Two brush rollers meet end to end in the middle under a pool robot. Something has to hang there from the tub and carry their common pin.

Datum: the rollers' axis at the robot's middle; x along the axis, y rearward, z up; mm.
- Pin: stainless steel, 6 x 40, centred and fixed. The rollers' ends turn on it.
- The rollers' end faces, 38 across, stand at x = ±5.
- Tub: a flat shelf at z = 46, with pilot holes for 4.2 screws at x = ±10, y = -12. Heads are 8 across and 3.5 high.
- Brush fins sweep a radius of 39.5 beside it.
- Loads: 110 N upward, if the robot is set down on a ridge; 15 N along y from scrubbing.
- Pool water with sand and hair. The screws are driven from below.
- Two per robot, 20,000 a year.

Only 10 mm are free between the rollers. The support takes 9 of them, so each turning face has 0.5 mm of play and little room for hair. Its round lower part, of 20 mm radius, covers the rollers' end faces.

Acetal suits it, as the rollers may rub on it in water. It is moulded with the parting in its middle plane. Both sides are cored to a 3 mm web within a 2.6 mm rim, which gives an I-section without thick spots. A boss 12 mm across holds the pin in a 5.9 mm bore, as a press fit. At 110 N the bore sees 110 / (6 x 9) = 2 MPa.

The foot, 30 x 16 mm, lies against the shelf. The upward load acts 4 mm beyond its edge, so (110 x 4 + 15 x 46) / 8 = 141 N pull on the two screws. At 3 mm thick it leaves their heads 1.1 mm clear of the fins.

The part in CadQuery (millimetres):

```python
"""Brush support. Its origin is on the brush's axis."""

import math
import cadquery as cq

STOUT = 3
DRAFT = 0.7
LEAST_DRAFT = 0.55
CLEAR = 4.6
BRUSH_X = 8
SHELF, FOOT_Y, FOOT_X = 46, -12, 10  # the tub's shelf above a brush's axis, and the support's screws
Z = cq.Vector(0, 0, 1)


def tan(degrees):
    return math.tan(math.radians(degrees))


def polar(radius, degrees):
    return radius * math.cos(math.radians(degrees)), radius * math.sin(math.radians(degrees))


def shrunk(points, by):
    """A counterclockwise polygon with its sides moved inward."""
    points = [cq.Vector(*p) for p in points]
    normals = [Z.cross(b - a).normalized() for a, b in zip(points, points[1:] + points[:1])]
    moved = [p + (m + n) * (by / (1 + m.dot(n))) for p, m, n in zip(points, normals[-1:] + normals, normals)]
    return [(p.x, p.y) for p in moved]


def across(points, x0, x1, draft=DRAFT):
    """A side view of (y, z), drawn across the robot, narrowing on its way."""
    return (
        cq.Workplane("YZ", origin=(x0, 0, 0))
        .polyline(points).close()
        .workplane(offset=x1 - x0)
        .polyline(shrunk(points, abs(x1 - x0) * tan(draft))).close()
        .loft(ruled=True)
    )


def rib(y0, y1, z0, z1, x0, x1, draft=DRAFT):
    return across([(y0, z0), (y1, z0), (y1, z1), (y0, z1)], x0, x1, draft)


half = BRUSH_X - STOUT - 0.5
outline = [*(polar(20, a) for a in range(150, 376, 15)), (FOOT_Y + 8, SHELF - 1), (FOOT_Y - 8, SHELF - 1)]

boss = cq.Workplane("YZ").circle(12 / 2).extrude(half, taper=DRAFT)
foot = rib(FOOT_Y - 8, FOOT_Y + 8, SHELF - STOUT - 0.1, SHELF, 0, FOOT_X + 5, LEAST_DRAFT)
slot = rib(FOOT_Y - CLEAR / 2, FOOT_Y + CLEAR / 2, SHELF - 4, SHELF + 1, FOOT_X - CLEAR / 2, FOOT_X + 6, -DRAFT)
bore = cq.Workplane("YZ").circle(5.9 / 2).extrude(10, both=True)

support = (
    across(outline, 0, half, 1)
    .cut(across(shrunk(outline, 2.6), half + 0.1, 1.5, 1))
    .union(boss)
    .union(foot)
    .cut(slot)
    .mirror("YZ", union=True)
    .cut(bore)
)

result = support
```
